A generator's exhaust silencer is a lying drum of 447 mm bore, which two partitions, 130 mm either side of its middle, divide into three chambers. Each partition carries a transfer tube of 130 mm outside diameter and 160 mm length, which stands out about equally on both sides, while the gas enters and leaves through pierced upright pipes, also 130 mm in diameter, that cross the drum's axis 300 mm from the middle. The gas is hot, pulsates and has up to 0.05 bar of pressure, it must not blow straight from one tube into the next, and 400 partitions are needed a year.

The partition makes the gas expand and change direction between chambers. It is a flat disc of 447 mm that fills the bore, with one hole of 130.2 mm for the tube.

The hole sits 110 mm off centre. A central tube would end only 25 mm from the upright pipe and blow against it; here most of its mouth lies beside that pipe. The offset also lets one part serve both places: turned over, it puts its tube on the other side of the axis. The two tubes then stand 220 mm apart between centres, and the gas has to cross the middle chamber.

S235 sheet of 2 mm is laser-cut and welded to shell and tube. If one disc, taken without its hole, bore the whole 0.05 bar, its clamped rim would see 0.75 x 0.005 x (223.5 / 2)² = 47 MPa. Heat-resistant paint protects the welded silencer.

CAD program (build123d, mm):

```python
"""Silencer baffle."""

from build123d import *

X, Y, Z = Vector(1, 0, 0), Vector(0, 1, 0), Vector(0, 0, 1)
CUT = Mode.SUBTRACT
SKIN = 2
PIPE_D = 130
SILENCER_D = 450
SILENCER_T = 1.5
TRANSFER_DROP = 110


def discs(d, at=((0, 0),), bore=0):
    with BuildSketch() as sketch, Locations(*at):
        Circle(d / 2)
        if bore:
            Circle(bore / 2, mode=CUT)
    return sketch.sketch


def prism(sketch, axis, start, end, mode=Mode.ADD):
    """Extrudes a sketch along an axis. Its coordinates are (y, z) along X, (x, z) along Y and (x, y) along Z."""
    plane = Plane.YZ if axis is X else Plane.XZ if axis is Y else Plane.XY
    extrude(Pos(axis * min(start, end)) * plane.location * sketch, amount=abs(end - start), dir=axis, mode=mode)


SILENCER_BORE = SILENCER_D - 2 * SILENCER_T

with BuildPart() as part:
    prism(discs(SILENCER_BORE), Z, 0, SKIN)
    prism(discs(PIPE_D + 0.2, [(0, TRANSFER_DROP)]), Z, 0, SKIN, CUT)

result = part.part
```
